We need a hood that takes cleaned air from an upright pipe to a grille, along the top of a robot's sensor deck. 200 a year.

The datum is the robot's axis on the deck's top face; front is -x, left is -y. The pipe is 50 × 25 mm outside and ends 27 mm above the deck, centred at x = 68.6, y = -95. Its short side points 64° from +x toward -y. It comes down from above, after the hood is in.

The grille's back is 28 mm high, with a 24 mm high opening that runs from (-144.5, -43.4) to (-41, -183.3). A 17 mm hexagon pillar already stands at (-100, -85) and rises 110 mm, so the hood is lowered over it. A computer fills the middle out to y = -60, between x = -55 and 95. Three screw heads also stand on the deck: one 13 mm wide and 8 mm high at (0, -153), and two 10 mm wide and 6 mm high at (-45, -153) and (45, -153).

The flow is 35 m³/h at low pressure. The deck is 4 mm aluminium and may be tapped.

The air has to turn from a narrow upright pipe into a wide flat mouth, past a pillar and a computer. That odd shape, at 200 a year, is a case for sintered PA12.

The deck serves as the floor, so the hood has only 2 mm side walls and a 2 mm top, and is 28 mm high like the grille. In plan it widens from the pipe to a mouth 180 mm long, which stands 0.8 mm behind the grille. The inner wall runs at y = -66, clear of the computer.

A collar 8 mm high receives the pipe with 0.5 mm of play all round. Its upper edge is chamfered by 1 mm, because the pipe is lowered in blind.

Round the pillar the top has a pocket 21 mm wide, open toward the grille, so the hood can drop over it. About 185 mm² stays open there and some clean air escapes; I accept that.

Two ears with 4.5 mm holes hold the hood to the deck.

The part in CadQuery (millimetres):

```python
"""Left air outlet."""

import cadquery as cq

SLOT_Z = 246
SLOT_H = 28
PANELS = (116, 244)
SHEET = 1.5  # the sheet wall in front of the grille
SLOT_APEX = (-165, -35)
SLOT_SWEEP = 53.5
GRILLE_FROM, GRILLE_L, GRILLE_T = 14, 184, 10
PILLARS, PILLAR_AF = [(-100, -85), (-100, 85), (115, -140), (115, 140)], 17
PIPE_R = 115.5
PIPE_Y = 20
PIPE_W = 50
PIPE_T = 25
OUTLET_PLAN, OUTLET_EARS, OUTLET_WALL = [(105, 112, 8), (105, 66, 8), (-70, 66, 20)], [(75, 137), (-85, 52)], 2
CLEAR = {3: 3.4, 4: 4.5, 5: 5.5, 6: 6.6, 8: 9}
SIDES = (-1, 1)


def facing(azimuth):
    """+x points outward at this azimuth."""
    return cq.Location((0, 0, 0), (0, 0, 1), 180 + azimuth)


PANEL_FRAMES = [facing(a) for a in PANELS]
SLOT_LEFT = cq.Location((*SLOT_APEX, SLOT_Z), (0, 0, 1), -SLOT_SWEEP)  # x along the wall, y behind it


def blended(points, height):
    """A prism on a polygon through (x, y, radius) corners."""
    prism = cq.Workplane("XY").polyline([p[:2] for p in points]).close().extrude(height)
    for x, y, *radius in points:
        if any(radius):
            prism = prism.edges(cq.selectors.NearestToPointSelector((x, y, height / 2))).fillet(radius[0])
    return prism


def parallel(points, by):
    """The line that runs this far to the left of a line of corners."""
    ways = [(cq.Vector(*b[:2]) - cq.Vector(*a[:2])).normalized() for a, b in zip(points, points[1:])]
    return [
        cq.Vector(*point[:2]) + cq.Vector(-a.y - b.y, a.x + b.x) * (by / (1 + a.dot(b)))
        for point, a, b in zip(points, [ways[0], *ways], [*ways, ways[-1]])
    ]


def air_outlet(side):  # a hood on the sensor deck, from the pipe's foot to the back of the grille
    mouth = [
        (SLOT_LEFT * cq.Location((GRILLE_FROM + x, SHEET + GRILLE_T + 0.8, 0))).toTuple()[0]
        for x in (2, GRILLE_L - 2)
    ]
    corners = [(mouth[1][0], -mouth[1][1]), *OUTLET_PLAN, (mouth[0][0], -mouth[0][1])]
    line = [(x, side * y, *blend) for x, y, *blend in corners][::-side]
    pipe = PANEL_FRAMES[SIDES.index(side)] * cq.Location((PIPE_R, PIPE_Y, SLOT_H))

    outlet = (
        cq.Workplane("XY")
        .pushPoints([(x, side * y) for x, y in OUTLET_EARS])
        .circle(12)
        .circle(CLEAR[4] / 2)
        .extrude(OUTLET_WALL)
        .union(blended(line, SLOT_H))
    )

    inside = parallel(line, OUTLET_WALL)
    first = inside[0] + (inside[0] - inside[1]).normalized() * 5
    last = inside[-1] + (inside[-1] - inside[-2]).normalized() * 5
    bends = [(p.x, p.y, corner[2] - OUTLET_WALL) for p, corner in zip(inside[1:-1], line[1:-1])]
    outlet = outlet.cut(blended([(first.x, first.y), *bends, (last.x, last.y)], SLOT_H - OUTLET_WALL))

    foot = cq.Plane(pipe)
    outlet = outlet.union(cq.Workplane(foot).rect(PIPE_T + 6, PIPE_W + 6).extrude(8))
    outlet = outlet.cut(cq.Workplane(foot).box(PIPE_T + 1, PIPE_W + 1, 20))
    rim = outlet.faces(">Z").val().innerWires()[0].Edges()
    outlet = outlet.newObject(rim).chamfer(1)

    pillar = (
        cq.Workplane("XY")
        .box(PILLAR_AF + 14, PILLAR_AF + 4, 10)
        .translate((-5, 0, 0))
        .rotate((0, 0, 0), (0, 0, 1), side * (SLOT_SWEEP - 90))
        .translate((*PILLARS[SIDES.index(side)], SLOT_H))
    )
    return outlet.cut(pillar)  # round the pillar


result = air_outlet(-1)
```
